A ratchet's pawl slides along a flat on the core and must be drawn into the ring's teeth on whichever side the selector is set. One spring does this for both sides. Positions are from the drive axis.

- Pawl: a 1.2 mm eye, 3.8 mm from the axis, open at the top and 4.5 mm deep; only the part below 3.2 mm is straight. It moves 0.7 mm to either side.
- Selector: a 2 mm round lug on a 6.6 mm radius, opposite the pawl, swinging 50 degrees each way.
- Room: a flat gap 0.7 mm high above the pawl. Round the axis is a pad 6.2 mm across, drawn out 1.2 mm towards the lug; outside is a wall at 9.3 mm radius. The selector's 2.5 mm detent ball stands up through the gap, 3.5 mm from the axis and opposite the pawl, its centre 0.1 mm below the gap's floor.
- The pull must also press the pawl on its flat, and snap over as the lug passes the middle.
- Works at every click, in grease. 8,000 a year.

The gap is too low for a coil, and the pad blocks the straight line from lug to eye. A flat loop of 0.4 mm spring wire goes round it: a heart, with its point hooked on the lug and two legs turned down into the eye.

The legs are 3.6 mm long below their bend, so they bear in the straight part of the eye. The heart's sides have a radius of about 7.5 mm. They pass the pad with some 0.7 mm to spare, the outer wall with 0.2 mm and the detent ball with only 0.1 mm, so that last gap is the one to check when the wire former is set.

Free, the heart is 1.1 mm shorter than fitted, so it pulls, with an estimated 1.7 N. The line to the lug lies 28 degrees off the flat's normal: 1.7 × sin 28° = 0.8 N slides the pawl and the rest seats it. At mid travel the distance is greatest, so the spring snaps over to either side.

It is bent on a wire former and stress relieved.

The model, in CadQuery:

```python
"""Pawl spring. Stretched between pawl and lug, it pulls the pawl onto the flat and, 28 degrees off its normal, into the teeth on the lug's side.

EYE and LUG are measured from the drive axis. The solid has its own origin: midway between the legs, at mid height of the loop's wire, with the lug towards -X and the legs pointing to -Z.
"""

from math import cos, radians, sin, sqrt
import cadquery as cq

PAWL_SHIFT = 0.7
EYE_X = 3.8
EYE_D = 1.2
WIRE_D, LEG_L, LEG_R, LEG_Y, LEAD_L, LOBE_R = 0.4, 3.6, 0.8, 0.25, 2, 1.5
LOBE_START, LOBE_END, POINT_START = 15, 125, 255  # headings of the wire
THROW = 50
LUG_R = 6.6
LUG_D = 2


def polar(r, angle):
    return cq.Vector(r * cos(radians(angle)), r * sin(radians(angle)), 0)


def chord(start, end):
    """Chord of an arc of radius 1 that turns the wire from one heading to another."""
    return polar(1, end - 90) - polar(1, start - 90)


EYE, LUG = cq.Vector(EYE_X, -PAWL_SHIFT, 0), polar(LUG_R, 180 + THROW)
LEGS = EYE + (LUG - EYE).normalized() * sqrt((EYE_D - WIRE_D) ** 2 / 4 - LEG_Y**2)
HEART_L = (LEGS - LUG).Length


def heart_side():
    """Radius of the heart's side and length of the straight that bring the wire round the lug, HEART_L from its legs."""
    lobe_end = cq.Vector(0, LEG_Y, 0) + polar(LEG_R + LEAD_L, LOBE_START) + chord(LOBE_START, LOBE_END) * LOBE_R
    gap = cq.Vector(-HEART_L, 0, 0) + polar((LUG_D + WIRE_D) / 2, POINT_START - 90) - lobe_end
    side, straight = chord(LOBE_END, POINT_START), polar(1, POINT_START)
    return gap.cross(straight).z / side.cross(straight).z, side.cross(gap).z / side.cross(straight).z


side_r, straight = heart_side()

leg_start = cq.Vector(0, LEG_Y, -LEG_R - LEG_L)
leg_end = cq.Vector(0, LEG_Y, -LEG_R)
knee_end = cq.Vector(0, LEG_Y, 0) + polar(LEG_R, LOBE_START)
lead_end = knee_end + polar(LEAD_L, LOBE_START)
lobe_end = lead_end + chord(LOBE_START, LOBE_END) * LOBE_R
side_end = lobe_end + chord(LOBE_END, POINT_START) * side_r
flank_end = side_end + polar(straight, POINT_START)
point = cq.Vector(-HEART_L - (LUG_D + WIRE_D) / 2, 0, 0)

path = cq.Wire.assembleEdges(
    [
        cq.Edge.makeLine(leg_start, leg_end),
        cq.Edge.makeTangentArc(leg_end, cq.Vector(0, 0, 1), knee_end),
        cq.Edge.makeLine(knee_end, lead_end),
        cq.Edge.makeTangentArc(lead_end, polar(1, LOBE_START), lobe_end),
        cq.Edge.makeTangentArc(lobe_end, polar(1, LOBE_END), side_end),
        cq.Edge.makeLine(side_end, flank_end),
        cq.Edge.makeTangentArc(flank_end, polar(1, POINT_START), point),
    ]
)

spring = (
    cq.Workplane("XY", origin=leg_start.toTuple())
    .circle(WIRE_D / 2)
    .sweep(path)
    .mirror("XZ", union=True)
)

result = spring
```
